The rotor core of a small servo motor is stacked from 128 of these sheets, 44.8 mm long in all, and 7.7 million a year are needed. About the shaft's axis, the core presses on a 22.04 mm seat with a keyway 3.05 mm wide whose floor lies 9.8 mm out, and carries two rows of ten magnets, one on each half of its length; their flat backs are 11.8 mm wide, stand 19.8 mm from the axis on 0.1 mm of adhesive, and one row is turned 3 degrees from the other to even out the torque. It passes 8.36 N m to the shaft at peak and runs at up to 6,000 rpm.

The 3 degrees between the rows could take two different sheets. One is enough if its ten seats stand 1.5 degrees off the key: a pack turned over then leans the other way, and the two together give 3 degrees.

Each seat is a flat at 19.7 mm, 12 mm wide, between ridges that reach 21.2 mm and keep the magnets in pitch.

The bore is 22 mm, 0.04 mm under the shaft. A tab 3 mm wide and 1 mm high enters the keyway. If the press fit gave nothing, the tabs would carry 8.36 / 0.0105 = 800 N on about 28 mm², or 29 MPa.

The sheets are stamped from 0.35 mm electrical steel M270-35A. Three half-sheared pegs, 2 mm across, lock them into packs in the die. Three 2.2 mm holes mirror the pegs about the tab, so where the packs meet face to face, the pegs of each find the other's holes.

CAD program (FreeCAD, mm):

```python
"""Rotor lamination. The seats stand half the rows' offset from the tab, so a pack that is turned over makes the second row; the pegs of each go into the other's holes."""

import math
import FreeCAD as App
import Part
from FreeCAD import Vector

SHEET = 0.35
LOCK_H = 0.2
LOCK_GRIP = 0.02
POLES, ROW_OFFSET = 10, 3
CORE_BORE, CORE_R, CORE_FLAT = 22, 21.2, 19.7
TAB_W = 3
TAB_H = 1
CORE_LOCK_D, CORE_LOCK_R, CORE_LOCK_TURN, CORE_LOCK_HOLE = 2, 15.5, 30, 2.2
BOND = 0.1
MAGNET_W = 11.8
MAGNET_T = 3.25


def polar(r, degrees):
    return r * math.cos(math.radians(degrees)), r * math.sin(math.radians(degrees))


def circle_of(r, count, start=0):
    return [polar(r, start + 360 * k / count) for k in range(count)]


CORE_LOCKS = circle_of(CORE_LOCK_R, 3, CORE_LOCK_TURN)
CORE_HOLES = [(x, -y) for x, y in CORE_LOCKS]


def core_outline():
    seat_w = MAGNET_W + 2 * BOND
    seat = Part.makeBox(MAGNET_T, seat_w, SHEET, Vector(CORE_FLAT, -seat_w / 2, 0))
    # a seat for each magnet, between two ridges
    seats = [seat.rotated(Vector(0, 0, 0), Vector(0, 0, 1), 360 * k / POLES) for k in range(POLES)]
    return Part.makeCylinder(CORE_R, SHEET).cut(seats)


lamination = core_outline().rotated(Vector(0, 0, 0), Vector(0, 0, 1), -ROW_OFFSET / 2)
lamination = lamination.cut(Part.makeCylinder(CORE_BORE / 2, SHEET))

tab = Part.makeBox(2 * TAB_H, TAB_W, SHEET, Vector(CORE_BORE / 2 - TAB_H, -TAB_W / 2, 0))
tab = tab.makeFillet(0.3, [e for e in tab.Edges if e.BoundBox.ZLength > SHEET / 2])
lamination = lamination.fuse(tab).removeSplitter()

holes = [Part.makeCylinder(CORE_LOCK_HOLE / 2, SHEET, Vector(x, y, 0)) for x, y in CORE_HOLES]
lamination = lamination.cut(holes)

pegs = [Part.makeCylinder(CORE_LOCK_D / 2, SHEET + LOCK_H, Vector(x, y, 0)) for x, y in CORE_LOCKS]
sockets = [Part.makeCylinder((CORE_LOCK_D - LOCK_GRIP) / 2, LOCK_H, Vector(x, y, 0)) for x, y in CORE_LOCKS]
lamination = lamination.multiFuse(pegs).removeSplitter().cut(sockets)

result = lamination
Part.show(result)
```
